Heat from a motor drive's power module has to reach the metal box it is screwed to.

- Datum: the module's centre.
- Module: cooling face 36 x 22.7. Its leads, at up to 700 V, stand in rows 13.5 to each side of the long middle line.
- Seat: milled aluminium, earthed, 36.5 x 19.7 on top, raised 1.8 above the floor.
- Two M3 screws, 15.5 to left and right, clamp the module.
- Fitted thickness: 0.4.
- Heat: up to 15 W, with no more than 10 K lost across the joint.
- The seat itself reaches about 85 °C.
- The path from the leads to the seat should be as long as the room allows; 2 is free round the seat.
- 6,000 a year.

Grease would carry the heat too, but it gives no sure distance between module and earthed seat. A silicone sheet filled with ceramic does both jobs.

It starts at 0.5 and is clamped to 0.4, a fifth of squeeze, which fills the milling marks without bending the module. At 2 W/mK, a common grade, the 6.9 cm² where module and seat overlap give 0.0004 / (2 × 0.00069) = 0.29 K/W. At 15 W that is about 4 K, well under the 10 allowed.

The pad measures 39.8 x 23, so it reaches about 1.7 past the seat on every side. A spark creeping from the leads must go round that edge before it finds metal. Two holes of 3.4 let the M3 screws through. A steel-rule die cuts outline and holes together.

CAD program (FreeCAD, mm):

```python
"""Thermal pad. The module's centre, the brief's datum, is at x = 0, y = 94 here; the pad's underside is z = 0."""

import FreeCAD as App
import Part
from FreeCAD import Vector

CLEAR = {3: 3.4, 4: 4.5}
SEAT = (36.8, 20)
PAD_T = 0.5
MODULE_Y = 94
MODULE_HOLES = 31

MODULE_SCREWS = [(side * MODULE_HOLES / 2, MODULE_Y) for side in (-1, 1)]

width, depth = SEAT[0] + 2 * 1.5, SEAT[1] + 2 * 1.5
pad = Part.makeBox(width, depth, PAD_T, Vector(-width / 2, MODULE_Y - depth / 2, 0))
pad = pad.makeFillet(2, [e for e in pad.Edges if e.BoundBox.ZLength > PAD_T / 2])

holes = [Part.makeCylinder(CLEAR[3] / 2, PAD_T + 2, Vector(x, y, -1)) for x, y in MODULE_SCREWS]

result = pad.cut(holes)
Part.show(result)
```
